A tape-guided vehicle has a cross wall at each end of its wheel bay. 200 a year. Heights are from the floor plate's top, x from the centre to the right seen from outside, depth inward from the wall's outer face.

- Welded to the floor. The lift's plate rests on it at height 267, with M5 screws at x ±130 and ±340, depth 23, and presses with up to 2.5 kN.
- Side covers at x ±388: M4 screws at depth 23, heights 36 and 231.
- A shelf meets the outer face at heights 89 to 94; a beam 40 wide and 90 high meets the inner face at the centre. The shelf carries two castors, whose wheels touch the ground up to 193 mm out from the wall and bear at most the loaded vehicle's whole weight, 2.3 kN.
- Electrical units inside have M4 threaded ears. Front wall: height 176, x ±61, ±99, ±221. Rear wall: 206, x −211, −9; 196, x 33, 87, 108, 162; 156, x 186, 224; 131, x 66, 128; 121, x −206, −64.
- Cables pass within x ±270 to ±305, heights 130 to 200, and at x 90 to 145, height 50. At the rear, the upper ones include the battery's plus lead, ahead of its fuse.

The wall joins floor, shelf, beam and lift plate, and the side covers and electrical units screw to it. I cut it from 5 mm S235 and fold it, which needs no tooling.

Three 35 mm flanges turn inward, at the top and both sides. The outer face stays flat for the shelf's weld, and the bottom edge is welded straight to the floor. The bends use the first 10 mm of each flange, so a screw row at depth 23 lies on flat metal with 12 mm to the edge. The flanges are tapped directly: 5 mm is a full diameter for M5.

Both ends get all 18 unit holes, so one piece serves front and rear. They are 4.5 mm clearance holes, because the screws come from outside into the units' ears. Two 70 × 90 mm windows pass the main cables and two of 180 × 46 mm the low ones; these stay 10 mm clear of the beam. On a bare laser-cut edge the battery's unfused plus lead could chafe through and short. So all four windows are deburred before folding, and the three that pass cables, the upper two and the low one on the right, get rubber edge trim for 5 mm sheet. It goes on after welding and painting, and before any cable goes in. The cables come within 5 mm of the upper windows' edges, so I choose a trim that stands at most 3 mm into the opening. On the low window's edge beside the beam I leave it off: the beam's weld is in its way, and the nearest cable is 60 mm from that edge.

The lift's load is small: beside the two low windows it gives 2,500 N / (416 × 5) = 1.2 MPa. The lift's plate rests on the flange, though, at worst on its edge, 32.5 mm from the wall's middle. Under the 756 mm long top bend this gives 2,500 × 32.5 / (756 × 5² / 6) = 26 MPa in bending, a ninth of S235's yield strength.

The castors also press the shelf against the wall, 94.5 mm above the floor plate's middle, with at most 2,300 × 193 / 94.5 = 4.7 kN. At the centre the beam's end backs the wall; toward the sides the 5 mm sheet bends, and I haven't worked that out. The first welded chassis must be loaded to prove it before the rest are made.

The model, in CadQuery:

```python
"""Bulkhead, as it stands at the front. z = 0 is the ground, 39 mm under the floor plate's top; the outer face lies at y = -140, and depth runs toward +y."""

import cadquery as cq

HALF_W = 388
FLOOR_Z = 33
FLOOR_T = 6
TOP_Z = 306
FLOOR_TOP = FLOOR_Z + FLOOR_T
BULKHEAD_Y, BULKHEAD_T, BULKHEAD_FLANGE, BULKHEAD_WINDOWS = 140, 5, 35, ((-300, 200), (300, 200))
FLANGE_Y = BULKHEAD_Y - 23
TOP_SCREWS_X = (-340, -130, 130, 340)
FLANGE_SCREWS = ((FLANGE_Y, 75), (FLANGE_Y, 270))
DRIVES_X, DRIVE_BOX, CONVERTER_X, CONVERTER_BOX, BOX_Z = (-160, 0, 160), (110, 100, 34), -110, (190, 100, 45), 215
CONTACTORS_X, CONTACTOR_BOX, FUSE_X, FUSE_BOX = (60, 135), (42, 60, 55), 205, (26, 70, 30)
PRECHARGE_AT, PRECHARGE_BOX, BRANCHES_AT, BRANCHES_BOX = (97, 170), (50, 22, 16), (-135, 160), (130, 44, 35)
CLEARANCE = {2.5: 2.9, 3: 3.4, 4: 4.5, 5: 5.5, 6: 6.6, 8: 9, 10: 11}


def box_screws(box, x=0, y=0):
    """The two ears of a bought unit."""
    return [(x + s * (box[0] / 2 + 6), y) for s in (1, -1)]


def bulkhead_units():
    """Size and place of the units between the bulkheads. They are screwed on from the bulkheads' outer sides."""
    return [*[(DRIVE_BOX, x, BOX_Z) for x in DRIVES_X], (CONVERTER_BOX, CONVERTER_X, BOX_Z + 30), (FUSE_BOX, FUSE_X, BOX_Z - 20),
            *[(CONTACTOR_BOX, x, BOX_Z + 20) for x in CONTACTORS_X], (PRECHARGE_BOX, *PRECHARGE_AT), (BRANCHES_BOX, *BRANCHES_AT)]


def bulkhead_holes():
    """Both bulkheads have the same pattern."""
    return [p for box, x, z in bulkhead_units() for p in box_screws(box, x, z)]


w, y, back, t = HALF_W, -BULKHEAD_Y, BULKHEAD_FLANGE - BULKHEAD_Y, BULKHEAD_T
bend = 2 * t  # outer radius; the inner one is t
seam = t + 0.1  # setback of the flanges at the open corners
flange_depth = back - y - bend
flange_mid = back - flange_depth / 2

# front plate with its side bends
channel = (
    cq.Workplane("XY", origin=(0, 0, FLOOR_TOP))
    .polyline([(-w, back), (-w, y), (w, y), (w, back), (w - t, back), (w - t, y + t), (t - w, y + t), (t - w, back)])
    .close()
    .extrude(TOP_Z - bend - FLOOR_TOP)
    .edges("|Z").edges(">>Y[1]").fillet(t)
    .edges("|Z and <Y").fillet(bend)
)

# front plate with its top bend
angle = (
    cq.Workplane("YZ")
    .polyline([(y, FLOOR_TOP), (y, TOP_Z), (back, TOP_Z), (back, TOP_Z - t), (y + t, TOP_Z - t), (y + t, FLOOR_TOP)])
    .close()
    .extrude(w - bend, both=True)
    .edges("|X").edges(">>Y[1]").edges(">Z").fillet(t)
    .edges("|X and <Y and >Z").fillet(bend)
)

# flat flanges, which run on past the bends to the corner seams
side_flanges = (
    cq.Workplane("XY", origin=(0, 0, FLOOR_TOP))
    .pushPoints([(s * (w - t / 2), flange_mid) for s in (1, -1)])
    .rect(t, flange_depth)
    .extrude(TOP_Z - seam - FLOOR_TOP)
)
top_flange = (
    cq.Workplane("XY", origin=(0, flange_mid, TOP_Z))
    .rect(2 * (w - seam), flange_depth)
    .extrude(-t)
)
bulkhead = channel.union(angle).union(side_flanges).union(top_flange)

# windows, deburred; those that pass cables get rubber edge trim after painting
front = cq.Workplane("XZ", origin=(0, y, 0))
windows = (
    front.pushPoints(BULKHEAD_WINDOWS).rect(70, 90)
    .pushPoints([(-120, 84), (120, 84)]).rect(180, 46)
    .extrude(-t)
    .edges("|Y").fillet(15)
)
unit_holes = front.pushPoints(bulkhead_holes()).circle(CLEARANCE[4] / 2).extrude(-t)
top_holes = (
    cq.Workplane("XY", origin=(0, 0, TOP_Z))
    .pushPoints([(x, -FLANGE_Y) for x in TOP_SCREWS_X])
    .circle(5 / 2)
    .extrude(-t)
)
side_holes = (
    cq.Workplane("YZ")
    .pushPoints([(-depth, z) for depth, z in FLANGE_SCREWS])
    .circle(4 / 2)
    .extrude(HALF_W, both=True)
)

result = bulkhead.cut(windows).cut(unit_holes).cut(top_holes).cut(side_holes)
```
